Three of these cut the grass under a robotic mower, each hanging loose from a spinning disc.
- Pivot: a 6 mm shoulder, 73.5 mm from the disc's axis. Between the screw's 10 mm head and the disc there are 0.9 mm.
- The tips must run on a circle of 200 mm.
- The disc is 172 mm across. A blade that hits something should fold back to about its edge.
- The disc turns at 2,800 rpm and changes direction from time to time to share the wear.
- A strike should carry as little energy as possible.
- Wet grass, sand, now and then a twig.
- 90,000 a year for new mowers, and spares on top.

Low energy in a strike means little mass, so the blade is a strip of 35 x 18 x 0.6 mm that weighs about 2.5 g. At 2,800 rpm it pulls on its pivot with 0.0025 x 0.0825 x 293² = 18 N. Beside the hole some 6 mm² carry that at 3 MPa, so thickness isn't set by strength.

Stainless 420 can be hardened, here to 52 HRC, and hardly rusts in wet grass. At this number the blank is stamped, then hardened and ground.

The hole is 6.3 mm and its centre lies 9 mm from the inner end. With the play in the hole taken up, the far corners then run at a radius of 100 mm. Turned square to the radius, the blade reaches 86.5 mm, about the disc's edge. With 0.3 mm of play in height and in the hole it swings freely.

Both long edges are ground at 22 degrees, since the disc runs both ways.

The part in CadQuery (millimetres):

```python
"""Blade. Both long edges cut."""

from math import radians, tan
import cadquery as cq

BLADE_L, BLADE_W, BLADE_T, BLADE_EYE, BLADE_HOLE = 35, 18, 0.6, 9, 6.3  # the common 35 x 18 mower blade
BEVEL = 22

bevels = (
    cq.Workplane("YZ", origin=(-40, 0, 0))
    .polyline([(-BLADE_W / 2, 0), (BLADE_W / 2, 0), (0, BLADE_W / 2 * tan(radians(BEVEL)))])
    .close()
    .extrude(80)
)
eye = cq.Workplane("XY").circle(BLADE_HOLE / 2).extrude(BLADE_T)

blade = (
    cq.Workplane("XY", origin=(BLADE_L / 2 - BLADE_EYE, 0, 0))
    .rect(BLADE_L, BLADE_W)
    .extrude(BLADE_T)
    .edges("|Z")
    .fillet(0.5)
    .intersect(bevels)
    .cut(eye)
)

result = blade
```
